Design the body-side half of a toy robot's forearm. Its elbow bends by hand from 0° to 90° and must hold the forearm and hand up, about 0.02 N m. All sizes are from the elbow's axis and the seam with the outer half. The upper arm ends in a drum 26 mm across and 14 mm wide, centred on the seam, with an 8.8 mm bore and a 7.5 x 1.5 mm O-ring in a 10.5 mm groove at its middle. The drum's neck in front and a lug behind it stop the forearm's top end, 11 mm from the axis, at 90° and at 0°. The outer half offers 5.4 mm posts for 2.6 mm screws: one on the axis, which ends 5.8 mm beyond the seam, and one 49 mm below, which stands 0.8 mm past the seam into this half. The hand's round peg turns in a 10.8 mm bore at the lower end, 66 mm down, half of it in each shell. A 12.4 mm flange on the peg lies inside the end wall, 63.3 mm down. A disc with a 21 mm plug covers the elbow's side. A 10 N push on the hand gives about 1 N m at the elbow. We make 200,000 a year.

What matters most is the elbow's journal, since it carries the drum, the friction and a screw at once. It is moulded on this half and passes through nearly the whole drum to the outer half's post. At the O-ring it is about 8.2 mm across, so the 1.5 mm cord is squeezed by about 24%. A cone at the tip opens the ring as the journal goes in.

The shell is ABS with 2 mm walls. Round the axis it forms a cheek of 13 mm radius, which starts 7.3 mm from the seam and so leaves 0.3 mm to the drum. Its outer side is a cup 21 mm across for the disc's plug. Between this cup and the forearm's hollow the ABS is about 4.6 mm thick; that spot sets the cooling time, and a slight sink may show there, next to the body. Both screws enter from this side, next to the body, where they show least. One well runs down the journal and the other through a post 49 mm below. The lower end has half the hand's bore, so the peg is trapped when the halves close. All of it draws straight away from the seam.

The part in CadQuery (millimetres):

```python
"""Forearm inner."""

import math
import cadquery as cq

WALL, DRAFT, POST_DRAFT, RIB_DRAFT = 2.0, 1.0, 0.75, 0.6
SCREW_HOLE = 2.9
POST = 5.4
WELL = 5.2
WELL_POST = 8.0
SOCKET, SCREW_SEAT, POST_REACH = 0.8, 2.6, 75
FRICTION_POST = 8.2
FRICTION_BORE = 10.8
FOREARM = 66
ELBOW_R = 13
ELBOW_HALF = 7
ELBOW_WIDE = 16.5
ELBOW_MEET = 6.6
FORE_ROWS = [(-66, 14.5, 14.5), (-58, 20, 19.7), (-45, 21.2, 20.7), (-30, 19.5, 19.3), (-18, 15.6, 16), (-11, 12.3, 13.5)]  # z, half depth, half width
FORE_SCREW = (0, -49)
CAP_PLUG = 21
ELBOW = (0, 0)


def tan(degrees):
    return math.tan(math.radians(degrees))


def turned(centre, profile):
    """The closed profile of corners (radius, x) revolved about a line along x; centre is the line's (y, z)."""
    return (
        cq.Workplane("XZ", origin=(0, *centre))
        .polyline([(x, -r) for r, x in profile])
        .close()
        .revolve(360, (0, 0, 0), (1, 0, 0))
    )


def peg(centre, x0, x1, d, draft=0):
    """A round peg or hole along x, d across at x0, that narrows toward x1 by the draft."""
    r = d / 2 - abs(x1 - x0) * tan(draft)
    return turned(centre, [(0, x0), (d / 2, x0), (r, x1), (0, x1)])


def oval(a0, a1, high, full=2.0):
    """Half a superellipse from a0 to a1 as points (a, height); its ends lean in for draft."""
    points = []
    for k in range(13):
        c, s = -math.cos(k * math.pi / 12), math.sin(k * math.pi / 12) if 0 < k < 12 else 0
        r = (abs(c) ** full + s**full) ** (-1 / full)
        points.append(((a0 + a1) / 2 + r * c * ((a1 - a0) / 2 - r * s * high * tan(1.5)), r * s * high))
    return points


def offset(net, grow):
    """The net of a skin moved outward along its normals. Its rims stay in the parting plane, and its end rows stay flat."""
    last, wide = len(net) - 1, len(net[0]) - 1
    moved = []
    for i, row in enumerate(net):
        moved.append([])
        for j, p in enumerate(row):
            normals = [(net[a + 1][b] - net[a][b + 1]).cross(net[a + 1][b + 1] - net[a][b]).normalized()
                       for a in (i - 1, i) for b in (j - 1, j) if 0 <= a < last and 0 <= b < wide]
            n = sum(normals, cq.Vector(0, 0, 0))
            n = cq.Vector(n.x, n.y * (0 < j < wide), n.z).normalized()
            way = n * (len(normals) / sum(n.dot(m) for m in normals))
            if i in (0, last):
                level, end = cq.Vector(n.x, n.y, 0), 1 if i else -1
                way = level * ((way.Length - n.z * end) / level.Length**2) + cq.Vector(0, 0, end)
            moved[-1].append(p + way * grow)
    return moved


def skin(rows, grow=0, crease=1):
    """Half of a sculpted body that runs up z and stands on its parting plane toward -x. Each row is (z, points), and each point
    is (across, height). The surface is smooth but for the row at crease; grow thickens it, and both ends take draft."""
    middle, half = (rows[0][0] + rows[-1][0]) / 2, (rows[-1][0] - rows[0][0]) / 2
    net = [[cq.Vector(a, h, z) for a, h in points] for z, points in rows]
    net = offset(net, grow) if grow else net
    guide = net[len(net) // 2]
    pace = [sum((guide[k + 1] - guide[k]).Length ** 0.5 for k in range(j)) for j in range(len(guide))]

    def framed(p, z):
        return cq.Vector(-p.y, p.x, p.z - p.y * tan(DRAFT) * (z - middle) / half)

    def leaving(row, a, b):
        """A row's tangent at the rim, between its points a and b. It keeps leaning in, for draft."""
        near = (row[b] - row[a]) * (1 / (pace[b] - pace[a]))
        rise = cq.Vector(0, near.y, 0)
        return rise + (near - rise) * (0.5 if (near - rise).Length > rise.Length * tan(3) else 1)

    def curve(row, z):
        last = len(row) - 1
        ways = [framed(leaving(row, 0, 1), z), framed(leaving(row, last, last - 1), z)]
        return cq.Edge.makeSpline([framed(p, z) for p in row], tangents=ways, parameters=pace, scale=False)

    wires = [cq.Wire.assembleEdges([curve(row, z)]) for row, (z, _) in zip(net, rows)]
    faces = []
    for band in (wires[:crease + 1], wires[crease:]):
        faces += [f for f in cq.Solid.makeLoft(band).Faces() if f.geomType() != "PLANE"]
    closers = [cq.Edge.makeLine(framed(row[-1], middle), framed(row[0], middle)) for row in (net[0], net[-1])]
    rim = [e for f in faces for e in f.Edges() if abs(e.positionAt(0.5).x) < 1e-5]
    for edges in ([*wires[0].Edges(), closers[0]], [*wires[-1].Edges(), closers[1]], [*rim, *closers]):
        faces.append(cq.Face.makeFromWires(cq.Wire.assembleEdges(edges)))
    return cq.Workplane(obj=cq.Solid.makeSolid(cq.Shell.makeShell(faces)).fix())


def fore_skin(grow=0):
    return skin([(z, oval(-deep, deep, wide, 2.25)) for z, deep, wide in FORE_ROWS], grow)


def well_post(centre, meet=0):
    """The tube round a screw's well. The head lies toward -x, and the two shells' posts meet at meet."""
    return peg(centre, meet, meet - POST_REACH, WELL_POST, -POST_DRAFT)


def well(centre, meet=0):
    return peg(centre, meet - SCREW_SEAT, meet - POST_REACH, WELL, -POST_DRAFT)


def well_floor(centre, meet=0):
    """The screw's clearance hole, and the socket that locates the other shell's post."""
    return turned(centre, [(0, meet + 1), (POST / 2 + 0.25, meet + 1), (POST / 2 + 0.25, meet), (POST / 2 + 0.08, meet - SOCKET), (SCREW_HOLE / 2, meet - SOCKET),
                           (SCREW_HOLE / 2, meet - SCREW_SEAT - 1), (0, meet - SCREW_SEAT - 1)])


def ring_post(tip, root, d):
    """A joint's post. The cone at its tip opens the O-ring that it turns in."""
    cone = tip + math.copysign(1.2, root - tip)
    return turned(ELBOW, [(0, tip), (d / 2 - 0.55, tip), (d / 2, cone), (d / 2 + abs(root - cone) * tan(POST_DRAFT), root), (0, root)])


# A joint's knuckle on a shell. A cap covers it.
cup = peg(ELBOW, -ELBOW_HALF - 0.3, -ELBOW_WIDE, 2 * ELBOW_R, DRAFT)
cup_room = peg(ELBOW, -ELBOW_HALF - 0.3 - WALL, -45, CAP_PLUG + 0.05, -RIB_DRAFT)

# The forearm's wall under the elbow's middle knuckle.
fore_roof = peg(ELBOW, 0, -25, 2 * (ELBOW_R + WALL), -DRAFT)

# A shell's room, less the posts and ribs that stand in it.
room = fore_skin(-WALL).cut(well_post(FORE_SCREW)).cut(fore_roof)

elbow_opening = peg(ELBOW, 0, -ELBOW_HALF - 0.3, 2 * ELBOW_R + 0.8, DRAFT)
friction_bore = cq.Workplane("XY", origin=(0, 0, -FOREARM - 2)).circle(FRICTION_BORE / 2).extrude(5)

shell = (
    fore_skin()
    .union(cup)
    .cut(room)
    .cut(elbow_opening)
    .cut(friction_bore)
    .cut(cup_room)
    .union(ring_post(ELBOW_MEET, -ELBOW_HALF - 1, FRICTION_POST - 0.12))
)
for centre, meet in ((ELBOW, ELBOW_MEET), (FORE_SCREW, 0)):
    shell = shell.cut(well(centre, meet)).cut(well_floor(centre, meet))

result = shell
```
